We need an enclosure for the underside of a hotplate's heater, to hold its insulation and keep spills out. Volume is 5,000 a year.

z = 0 is the top of three Ø9 washers that it rests on, on radius 48 mm at 90, 210 and 330°. M4 legs pass through there, with nuts 7 mm across flats bearing down on it; each leg brings up to 110 N. Two Ø4 sensor stems at 0 and 60° and a Ø7 bush at 180° cross the same radius.

The heater stack is Ø120 at its widest and starts at z 5.05. Under it goes a felt pad, Ø116 × 5, which should be lightly squeezed. The hot cover above has its underside at z 11.3, and its skirt, Ø133.4 inside, ends at z 7.1. The plate reaches 340 °C, and the legs shift 0.26 mm outward as it warms.

Spills run down the cover's skirt, so the wall has to rise inside it. A drawn cup in 0.6 mm 304, Ø123 and 10.5 mm high, puts the rim 3.4 mm above the skirt's edge and 0.8 mm short of the cover. Its wall is 5.2 mm inside the skirt, too far for a drip to bridge, and 0.9 mm clear of the heater stack.

An inner bend radius of 2.4 mm draws easily and leaves a flat floor of Ø117, just enough for the pad. The pad has 4.45 mm of height, so it is squeezed by 0.55 mm.

Holes are pierced after drawing so that they stay round: 5 mm for the legs, which leaves 0.5 mm for their shift, and 9 mm for stems and bush. Under a nut, 110 N on 18.8 mm² is only 6 MPa. The pan is polished so that it radiates little heat downward.

CAD program (OpenSCAD, mm):

```openscad
// Pan.

$fn = 96;

BOLT_R = 48;
STUD_ANGLES = [90, 210, 330];
STUDS = [for (a = STUD_ANGLES) polar(BOLT_R, a)];
LEADS = [for (a = [0, 60, 180]) polar(BOLT_R, a)];
LEAD_HOLE = 9;
SHEET = 0.6;
PAN_D = 123;
PAN_H = 10.5;
BEND_R = 2.4;

function polar(radius, angle) = radius * [cos(angle), sin(angle)];

module pierce(points, d) {
    for (p = points)
        translate(p)
            cylinder(d = d, h = 40, center = true);
}

// Half section of a round solid on z = 0 with a rounded bottom edge.
module cup(d, height, radius) {
    hull() {
        square([d / 2 - radius, height]);
        translate([0, radius])
            square([d / 2, height - radius]);
        translate([d / 2 - radius, radius])
            circle(radius, $fn = 48);
    }
}

module shell(d, height, thickness) {
    rotate_extrude($fn = 192)
        difference() {
            cup(d, height, BEND_R + thickness);
            translate([0, thickness])
                cup(d - 2 * thickness, height, BEND_R);
        }
}

difference() {
    shell(PAN_D, PAN_H, SHEET);
    pierce(LEADS, LEAD_HOLE);
    pierce(STUDS, 5);  // with room for the legs to move outward
}
```
